Inside a robot's wrist, a pair of mitre gears turns the drive through 90°. This shaft carries the second of them and passes the motion to a larger spur gear.

Distances run along the shaft from the point where the two axes cross.

- Mitre gear: 8 mm bore, fixed by a 3 mm cross pin at 15 mm; its hub ends at 25 mm.
- Two 608 bearings (8 x 22 x 7 mm) at 25 to 32 and 45 to 52 mm. Their inner rings are pressed on.
- Spur gear to be driven: 60 teeth, module 1, 8 mm wide from 58 to 66 mm, on an axis 43 mm away.
- The next fixed face is at 67 mm. The pocket round the driving teeth is 30 mm across.
- Peak torque 0.4 N m at up to 5800 rpm, both ways, in grease.
- 300 a year.

A centre distance of 43 mm at module 1 with 60 teeth leaves 26 teeth for this side: 28 mm over the tips, 1 mm clear of the pocket. I make the pinion in one piece with the shaft, which saves a second joint that could work loose as the drive reverses.

It is turned from 42CrMo4, hobbed, and induction hardened on the teeth. Gear seat and journal are then ground.

The journal is 8.009 mm, a press fit in the inner rings. The mitre gear's seat is 7.99 mm, so the gear slides on and its cross pin carries the torque. Between journal and pinion an 11 mm shoulder meets only the bearing's inner ring.

The pinion overhangs the nearer bearing's middle by 13.5 mm. Its tooth load is 0.4 N m / 13 mm = 31 N, or 33 N along the line of pressure. That bends the 8 mm journal with about 9 MPa.

The model, in build123d:

```python
"""Offset shaft."""

import math
from functools import cache
from typing import NamedTuple
from build123d import *

DRAFT = 1.5
THREAD = {3: 0.5, 4: 0.7, 5: 0.8, 6: 1, 8: 1.25, 10: 1.5, 12: 1.75}
TAP_DRILL = {3: 2.5, 4: 3.3, 5: 4.2, 6: 5, 8: 6.8, 10: 8.5, 12: 10.2}


def rear(x, y=0, z=0):
    return Plane((x, y, z), (0, 1, 0), (1, 0, 0))


def front(x, y=0, z=0):
    return Plane((x, y, z), (0, 1, 0), (-1, 0, 0))


def flip(at):
    return Plane(at.origin, at.x_dir, -at.z_dir)


def moved(at, x=0, y=0, z=0, turn=0):
    return Plane(at.location * Pos(x, y, z) * Rot(0, 0, turn))


def polar(r, angle):
    return r * math.cos(math.radians(angle)), r * math.sin(math.radians(angle))


def lean(height, angle=DRAFT):
    return height * math.tan(math.radians(angle))


class Holes(NamedTuple):
    """Holes that go in at a face. how: drill (through), blind (ends in the drill's point), sink (flat bottom), tap, ream, ream blind (down to the point), tap through, ream through."""
    at: Plane
    spots: list
    d: float
    depth: float
    how: str = "drill"
    fine: float = 0

    def pitch(self):
        return self.fine or THREAD.get(self.d, 1.5)

    def core(self):
        return self.d - self.fine if self.fine else TAP_DRILL[self.d]

    def on(self, place):
        return self._replace(at=Plane(place.location.inverse() * self.at.location))

    def from_behind(self):
        return self._replace(at=flip(self.at.offset(-self.depth)), spots=[(x, -y) for x, y in self.spots])

    def drilled(self):
        return self.depth + (2 * self.pitch() if self.how == "tap" else 2)


class Ball(NamedTuple):
    """A bearing or a lip seal."""
    bore: float
    outer: float
    width: float


B608 = Ball(8, 22, 7)
BACKLASH = 0.05  # of the module, on each gear
CAP_X = -70
OUTPUT_M, OUTPUT_TEETH, OFFSET_TEETH, OUTPUT_W = 1, 60, 26, 8  # the spur stage: module, teeth of the driven gear and of this shaft, face width
CAP_AT = front(CAP_X)
TWIST_PILOT_H = 3
OUTPUT_AT = moved(CAP_AT, z=-TWIST_PILOT_H - 1 - OUTPUT_W, turn=180 / OUTPUT_TEETH)
OFFSET_BEARINGS = (25, 45)
BEVEL_PIN = 3
BEVEL_PIN_Z = 15
RING_FACE = 11
JOURNAL = B608.bore + 0.009
GEAR_SEAT = B608.bore - 0.01


def broken(profile):
    """A profile's corners; a third number at a corner is its chamfer."""
    points = []
    for before, corner, after in zip([profile[-1], *profile], profile, [*profile[1:], profile[0]]):
        if len(corner) == 2:
            points.append(corner)
            continue
        for other in (before, after):
            part = corner[2] / math.dist(corner[:2], other[:2])
            points.append((corner[0] + part * (other[0] - corner[0]), corner[1] + part * (other[1] - corner[1])))
    return points


def spin(profile, at=Plane.XY, mode=Mode.ADD, rounds=()):
    """Revolves (radius, height) corners about the plane's normal; rounds: (corner, radius)."""
    with BuildSketch() as half:
        Polygon(*broken(profile), align=None)
        for k, r in rounds:
            fillet(half.vertices().sort_by_distance((*profile[k][:2], 0))[0], r)
    revolve(Plane(at.origin, at.x_dir, -at.y_dir) * half.sketch, Axis(at.origin, at.z_dir), mode=mode)


def drill(*sets):
    for holes in sets:
        r, deep = holes.d / 2, -holes.depth
        profile = [(0, 0), (r, 0), (r, deep), (0, deep)]
        if holes.how in ("tap", "ream"):
            core = holes.core() / 2 if holes.how == "tap" else r - 0.1
            profile[3:] = [(core, deep), (core, -holes.drilled()), (0, -holes.drilled() - lean(core, 20))]
        if holes.how.endswith("blind"):
            profile[3] = (0, deep - lean(r, 31))
        with BuildPart() as tool:
            spin(profile)
        add([holes.at.location * Pos(x, y) * tool.part for x, y in holes.spots], mode=Mode.SUBTRACT)


def tooth_half(teeth, radius, backlash):
    """Half the angle of an involute tooth of module 1 and 20 degrees, at a radius."""
    pressure = math.radians(20)
    here = math.acos(min(teeth / 2 * math.cos(pressure) / radius, 1))
    return (math.pi / 2 - backlash) / teeth + math.tan(pressure) - pressure - math.tan(here) + here


def hob(module, teeth, z, width):
    """Cuts involute tooth gaps; a tooth stays on +x."""
    root, tip, base = teeth / 2 - 1.25, teeth / 2 + 1.2, teeth / 2 * math.cos(math.radians(20))
    start = max(root, base)
    flank = lambda r, side: polar(module * r, side * (180 / teeth - math.degrees(tooth_half(teeth, r, BACKLASH))))
    with BuildSketch() as gap:
        with BuildLine():
            for side in (-1, 1):
                Spline(*[flank(start + (tip - start) * k / 4, side) for k in range(5)])
                if start > root:
                    Line(flank(root, side), flank(start, side))
            Line(flank(tip, -1), flank(tip, 1))
            RadiusArc(flank(root, -1), flank(root, 1), -module * root)
        make_face()
    cutter = Solid.extrude(gap.face(), (0, 0, width))
    with Locations((0, 0, z)), PolarLocations(0, teeth, 180 / teeth):
        add(cutter, mode=Mode.SUBTRACT)


OFFSET_TIP, OFFSET_GEAR_Z = OUTPUT_M * (OFFSET_TEETH / 2 + 1), -OUTPUT_AT.origin.X
OFFSET_SPAN = (9, OFFSET_BEARINGS[0], OFFSET_BEARINGS[1] + B608.width)  # gear seat, journal
OFFSET_PROFILE = [(0, OFFSET_SPAN[0]), (GEAR_SEAT / 2, OFFSET_SPAN[0], 0.3), (GEAR_SEAT / 2, OFFSET_SPAN[1]), (JOURNAL / 2, OFFSET_SPAN[1]), (JOURNAL / 2, OFFSET_SPAN[2]), (RING_FACE / 2, OFFSET_SPAN[2]),
                  (RING_FACE / 2, OFFSET_GEAR_Z), (OFFSET_TIP, OFFSET_GEAR_Z), (OFFSET_TIP, OFFSET_GEAR_Z + OUTPUT_W), (0, OFFSET_GEAR_Z + OUTPUT_W)]


def pin_hole(d):
    """Across a shaft or a hub of that diameter."""
    return Holes(rear(d / 2 + 0.5, 0, BEVEL_PIN_Z), [(0, 0)], BEVEL_PIN, d + 1, "ream through")


@cache
def make_offset_shaft():
    with BuildPart() as shaft:
        spin(OFFSET_PROFILE)
        hob(OUTPUT_M, OFFSET_TEETH, OFFSET_GEAR_Z, OUTPUT_W)
        drill(pin_hole(B608.bore))
    return shaft.part


result = make_offset_shaft()
```
